A child's toy needs a door over the three cells in its backpack that opens only with a tool and keeps its fastener. From the toy's vertical axis (x to the rear, y to its right, heights from the floor), the opening takes the whole back at x = 49.5 up to 94 mm and the sloping heel down to 63 mm, 27.9 mm to each side, in a 1.6 mm wall; behind the left edge there is room for a catch 16 mm high, centred at 80.5 mm and as deep as x = 45.8. A tray behind offers a pilot hole for a 2.3 mm tapping screw with a 1.7 mm waist at y = 25.4, 74.5 mm up; a switch lever of 2 x 1.5 mm with 2 mm of travel comes through at y = 26.8, 84.5 mm up, and the middle cell's back is at x = 47.26, 78.4 mm up. Yearly need: 100,000.

With a screw available at the right edge, the left edge only needs a hook. A tongue 14 mm wide and 1.25 mm thick reaches 0.8 mm behind the wall there, and the door swings in about it. Its sides draw in toward the front so that they clear the opening on the way.

The door is an ABS moulding with the backpack's own 1.6 mm wall, bent round back and heel, with a gap of 0.15 mm along the profile.

The screw's hole is 2.0 mm. The 2.3 mm thread is turned through it once, and then the 1.7 mm waist runs free and the screw can't fall out.

Once unscrewed, a flush door gives fingers nothing to pull. So a hollow wedge, 30 mm wide, stands out about 6.3 mm. Two low ribs inside end 0.15 mm from the middle cell and keep it in place. A notch in the right edge lets the switch lever through.

CAD program (CadQuery, mm):

```python
"""Battery door. It lies flush in the hatch, hooked behind its left edge and screwed at its right."""

import math
import cadquery as cq

WALL = 1.6
FINE_DRAFT = 0.6
SHUT_DRAFT = 2.2
PACK_FRONT, PACK_KNEE, PACK_BACK, PACK_BOTTOM, PACK_HEEL, PACK_TOP, PACK_HALF = 16, 36.5, 49.5, 63, 69, 94, 30.5
PACK_CORNER = 4.2
WEDGE_W, WEDGE_TOP, WEDGE_PEAK, WEDGE_FOOT, WEDGE_RISE = 30, 91.6, 73.6, 70.2, 6.8  # the hump on the battery door
CELL_D = 10.3
CELL_PITCH = 10.6
CELL_STAGGER = 50
BAY_X = 35.3
BAY_Y = -2.3
BAY_Z = 78.4
HATCH_TOP_X, HATCH_FOOT_X, HATCH_HALF, HATCH_TAPER, DOOR_PLAY = 45.1, 35, 27.9, 14, 0.15  # the door is the backpack's whole back and heel; its sides draw in, so that it can swing
DOOR_HOOK, TONGUE_Z, TONGUE_W, TONGUE_T = 1, 80.5, 15, 1.25
DOOR_SCREW_Y = 25.4
DOOR_SCREW_Z = 74.5
DOOR_WAIST_D = 1.7
SWITCH_Y = 26.8
SWITCH_Z = 84.5
SWITCH_TRAVEL = 2


def sin(degrees):
    return math.sin(math.radians(degrees))


def cos(degrees):
    return math.cos(math.radians(degrees))


def tan(degrees):
    return math.tan(math.radians(degrees))


def both_sides(*points):
    """An outline that is symmetric about the x axis, from the points of its upper side."""
    return [*[(x, -y) for x, y in points], *reversed(points)]


CELLS = [(BAY_X, BAY_Z + CELL_PITCH * sin(CELL_STAGGER)), (BAY_X + CELL_PITCH * cos(CELL_STAGGER), BAY_Z), (BAY_X, BAY_Z - CELL_PITCH * sin(CELL_STAGGER))]  # in the order of the circuit


def pack(less):
    """The left half of the backpack's body, smaller by less all round."""
    return (
        cq.Workplane("XZ")
        .polyline([(PACK_FRONT, PACK_BOTTOM), (PACK_KNEE, PACK_BOTTOM), (PACK_BACK, PACK_HEEL), (PACK_BACK, PACK_TOP), (PACK_FRONT, PACK_TOP)])
        .close()
        .offset2D(-less)
        .extrude(HATCH_HALF)
        .edges(cq.selectors.BoxSelector((PACK_KNEE - 2, 1 - HATCH_HALF, 0), (PACK_BACK + 1, -1, PACK_HEEL + 2)))
        .fillet(4 - less)
        .edges("|Y and >X and >Z")
        .fillet(PACK_CORNER - less)
    )


def hatch(less=0.0):
    """The left half of the opening for the battery door."""
    half, knee = HATCH_HALF - less, PACK_BACK - WALL - 0.5

    def outline(inset):
        foot_x, top_x = HATCH_FOOT_X + less + inset, HATCH_TOP_X + less + inset
        back, bottom, top, step = PACK_BACK + 12 - inset, PACK_BOTTOM - 3 + inset, PACK_TOP + 3 - inset, BAY_Z - inset
        return [(foot_x, bottom), (back, bottom), (back, top), (top_x, top), (top_x, step), (foot_x, step)]

    sides = (
        cq.Workplane("XY")
        .polyline(both_sides((PACK_FRONT, half - (knee - PACK_FRONT) * tan(HATCH_TAPER)), (knee, half), (PACK_BACK + 12, half)))
        .close()
        .extrude(PACK_TOP + 5)
    )
    return (
        cq.Workplane("XZ")
        .polyline(outline(0))
        .close()
        .workplane(offset=PACK_HALF)
        .polyline(outline(PACK_HALF * tan(SHUT_DRAFT)))
        .close()
        .loft(ruled=True)
        .intersect(sides)
    )


def drawn_back(y0, y1, z0, z1, x0, x1, draft=FINE_DRAFT):
    """A block along x, which has these sizes at x0 and is thinner toward x1 (thicker if draft is negative)."""
    less = abs(x1 - x0) * tan(draft)
    return (
        cq.Workplane("YZ", origin=(x0, (y0 + y1) / 2, (z0 + z1) / 2))
        .rect(y1 - y0, z1 - z0)
        .workplane(offset=x1 - x0)
        .rect(y1 - y0 - 2 * less, z1 - z0 - 2 * less)
        .loft(ruled=True)
    )


outer, inner, half = PACK_BACK - DOOR_PLAY, PACK_BACK - DOOR_PLAY - WALL, HATCH_HALF - 0.1
lip, tongue = inner - 0.3, (TONGUE_Z - TONGUE_W / 2, TONGUE_Z + TONGUE_W / 2)


def wedge(root, less):
    """The hump, from x = root, with its walls drawn in by less."""
    return (
        cq.Workplane("XZ")
        .polyline([(root, WEDGE_FOOT + less), (PACK_BACK + WEDGE_RISE - 1.2 * less, WEDGE_PEAK + 0.7 * less), (root, WEDGE_TOP - 1.6 * less)])
        .close()
        .extrude(WEDGE_W, both=True)
        .edges("|Y and >X")
        .fillet(2 - less)
        .intersect(drawn_back(less - WEDGE_W / 2, WEDGE_W / 2 - less, 0, PACK_TOP, root, PACK_BACK + WEDGE_RISE, 8))
    )


door = (
    pack(DOOR_PLAY)
    .cut(pack(DOOR_PLAY + WALL))
    .intersect(hatch(DOOR_PLAY))
    .mirror("XZ", union=True)
    .union(drawn_back(-HATCH_HALF - 1, TONGUE_T + 0.2 - half, *tongue, inner, lip - TONGUE_T))  # the tongue's root
    .intersect(drawn_back(-half, half, PACK_BOTTOM - 3, PACK_TOP + 3, HATCH_FOOT_X, PACK_BACK))
)

# a hollow wedge, by which the fingers swing it open
door = door.union(wedge(outer - 0.8, 0)).cut(wedge(inner, WALL))

door = door.union(drawn_back(-HATCH_HALF - DOOR_HOOK + 0.2, 0.5 - half, tongue[0] + 0.5, tongue[1] - 0.5, lip - TONGUE_T, lip, 3))

# two ribs keep the middle cell on its ridge
ribs = (
    cq.Workplane("YZ", origin=(inner, 0, 0))
    .pushPoints([(BAY_Y + side * (WEDGE_W / 2 + 3), BAY_Z) for side in (-1, 1)])
    .rect(1.2, 6)
    .extrude(CELLS[1][0] + CELL_D / 2 + 0.15 - inner)
)
door = door.union(ribs)

# a notch for the switch's lever
notch = (
    cq.Workplane("YZ", origin=(inner, HATCH_HALF, SWITCH_Z))
    .rect(2 * (HATCH_HALF - SWITCH_Y) + 2.1, SWITCH_TRAVEL + 2.6)
    .extrude(WALL)
    .edges("|X")
    .fillet(0.4)
)

# the screw's thread is turned through once; its waist then keeps it in the door
screw_hole = (
    cq.Workplane("YZ", origin=(inner, DOOR_SCREW_Y, DOOR_SCREW_Z))
    .circle(DOOR_WAIST_D / 2 + 0.15)
    .extrude(WALL)
)
door = door.cut(notch).cut(screw_hole)

result = door
```
